- Seven-way connector for a servo motor's encoder cable, set in a pad on the rear cover.
- Datum: floor of a recess, 2.8 mm below the pad's top; x across the motor, y along it toward the flange.
- Two M1.6 threads at x ±7.6. Screw heads are 3 mm across and 1.6 mm high, and must not stand above the pad.
- Opening in the recess floor for the leads: 6.8 x 5.2 mm, centred.
- Contacts: 0.4 mm thick in x, 0.6 mm wide in y, every 0.75 mm from x -2.25 to 2.25, alternately at y 0.9 and -0.9, the first at 0.9. They reach from 1.5 mm below the datum to 6 mm above.
- The cable plug is held by four M2 screws in the pad at 15.8 x 8.6.
- It must not go in reversed. IP67 at the recess floor.
- Up to 95 °C; 20,000 a year.

The pad leaves little room between the plug's four screws, so the base is 12 x 10.4 mm and only two narrow ears reach out to the M1.6 threads. The ears are 1.2 mm thick; with a 1.6 mm head that comes to 2.8 mm, flush with the pad.

It is moulded in glass-filled, flame-retardant PBT round the seven contacts, which holds them in their places without a second assembly step. The floor is 2 mm thick. A gasket groove 0.8 mm deep runs in its underside, round the opening for the leads.

The shroud, 10 x 7.6 mm with walls of 1.1 mm, rises 4 mm above the pad. Its rim is then 0.8 mm higher than the contacts and protects them. A rib 1 mm wide inside one long wall, 1.5 mm off the middle, stops a reversed plug at the mouth, before it can touch a blade.

The part in build123d (millimetres):

```python
"""Encoder socket."""

from build123d import *

CORD_GROOVE = 1.4
CORD_DEPTH = 0.8
SHROUD_R = 1.8
SHROUD_WALL = 1.1
PLASTIC_DRAFT = 1
SIGNAL_BASE, SIGNAL_SHROUD, SIGNAL_H = (12, 10.4), (10, 7.6), 4
SIGNAL_SCREWS = 15.2
EAR_R = 1.6
EAR_T = 1.2
RECESS_DEPTH = 2.8
SIGNAL_GASKET, SIGNAL_GASKET_R = (9, 7.4), 2  # middle line
SIGNAL_PINS = [(0.75 * (k - 3), 0.9 * (-1) ** k) for k in range(7)]
SIGNAL_BLADE, SIGNAL_TAIL = (0.6, 0.4, 7.5, 0.6, 1.9), -1.5
SIGNAL_FLOOR, SIGNAL_KEY, SIGNAL_KEY_X = 2, (1, 0.9), 1.5  # a rib off the middle stops a reversed plug at the mouth
METRIC = {1.6: (0.35, 3, 1.5, 1.8), 2: (0.4, 3.8, 1.5, 2.2), 2.5: (0.45, 4.5, 2, 2.9), 3: (0.5, 5.5, 2.5, 3.4), 3.5: (0.6, 6, 3.4, 3.7), 5: (0.8, 8.5, 4, 5.5)}


def cornered(points):
    """A flat outline from (x, y, corner radius) points."""
    with BuildSketch() as outline:
        Polygon(*[p[:2] for p in points], align=None)
        for radius in sorted({p[2] for p in points}):
            fillet([v for v in outline.vertices() if any(p[2] == radius and abs(v.X - p[0]) + abs(v.Y - p[1]) < 1e-6 for p in points)], radius)
    return outline.sketch


EARS = [(side * SIGNAL_SCREWS / 2, 0) for side in (1, -1)]


def eared_outline(play=0.0):
    """The encoder socket's base with its two ears."""
    with BuildSketch() as base:
        RectangleRounded(SIGNAL_BASE[0] + 2 * play, SIGNAL_BASE[1] + 2 * play, EAR_R + play)
        SlotCenterToCenter(SIGNAL_SCREWS, 2 * (EAR_R + play))
    return base.sketch


def gasket_groove(size, radius):
    with BuildSketch() as frame:
        RectangleRounded(size[0] + CORD_GROOVE, size[1] + CORD_GROOVE, radius + CORD_GROOVE / 2)
        RectangleRounded(size[0] - CORD_GROOVE, size[1] - CORD_GROOVE, radius - CORD_GROOVE / 2, mode=Mode.SUBTRACT)
    return frame.sketch


def blade_corners(blade):
    """A contact, flat: tail, a shoulder that the plastic grips, and a blade with a lead-in."""
    w, _, length, tail_w, tail_l = blade
    tail, grip = tail_w / 2, tail_w / 2 + 0.2
    side = [(tail, 0, tail_w / 4), (tail, tail_l, 0.05), (grip, tail_l + 0.2, 0.15), (grip, tail_l + 0.8, 0.15), (w / 2, tail_l + 1, 0.05), (w / 2, length - 0.6, 0.3), (w / 2 - 0.1, length, 0.15)]
    return side + [(-x, y, r) for x, y, r in reversed(side)]


def contact(blade):
    with BuildPart() as piece:
        extrude(cornered(blade_corners(blade)), blade[1])
    return piece.part


def make_signal_contact():
    return contact(SIGNAL_BLADE)


def contact_places(pins, blade, tail, turn=0):
    """Upright in the socket, with the blade's width along X until it is turned."""
    return [Pos(x, y, tail) * Rot(0, 0, turn) * Location(Plane.XZ.offset(-blade[1] / 2)) for x, y in pins]


SIGNAL_CONTACTS = contact_places(SIGNAL_PINS, SIGNAL_BLADE, SIGNAL_TAIL, 90)


def encoder_socket_body():
    """The moulding, before the contacts take their room in it."""
    top = RECESS_DEPTH + SIGNAL_H
    with BuildPart() as socket:
        extrude(eared_outline(), EAR_T)
        with BuildSketch():
            RectangleRounded(*SIGNAL_BASE, EAR_R)
        extrude(amount=RECESS_DEPTH)
        with BuildSketch(Plane.XY.offset(RECESS_DEPTH)):
            RectangleRounded(*SIGNAL_SHROUD, SHROUD_R)
        extrude(amount=SIGNAL_H, taper=PLASTIC_DRAFT)
        with BuildSketch(Plane.XY.offset(top)):
            RectangleRounded(SIGNAL_SHROUD[0] - 2 * SHROUD_WALL, SIGNAL_SHROUD[1] - 2 * SHROUD_WALL, SHROUD_R - SHROUD_WALL)
            with Locations((SIGNAL_KEY_X, SHROUD_WALL - SIGNAL_SHROUD[1] / 2)):
                Rectangle(SIGNAL_KEY[0], 2 * SIGNAL_KEY[1], mode=Mode.SUBTRACT)
        extrude(amount=SIGNAL_FLOOR - top, taper=PLASTIC_DRAFT, mode=Mode.SUBTRACT)
        extrude(gasket_groove(SIGNAL_GASKET, SIGNAL_GASKET_R), CORD_DEPTH, mode=Mode.SUBTRACT)
        with Locations(*EARS):
            Hole(METRIC[1.6][3] / 2)
    return socket.part


with BuildPart() as socket:
    add(encoder_socket_body())
    with Locations(*SIGNAL_CONTACTS):
        add(make_signal_contact(), mode=Mode.SUBTRACT)

result = socket.part
```
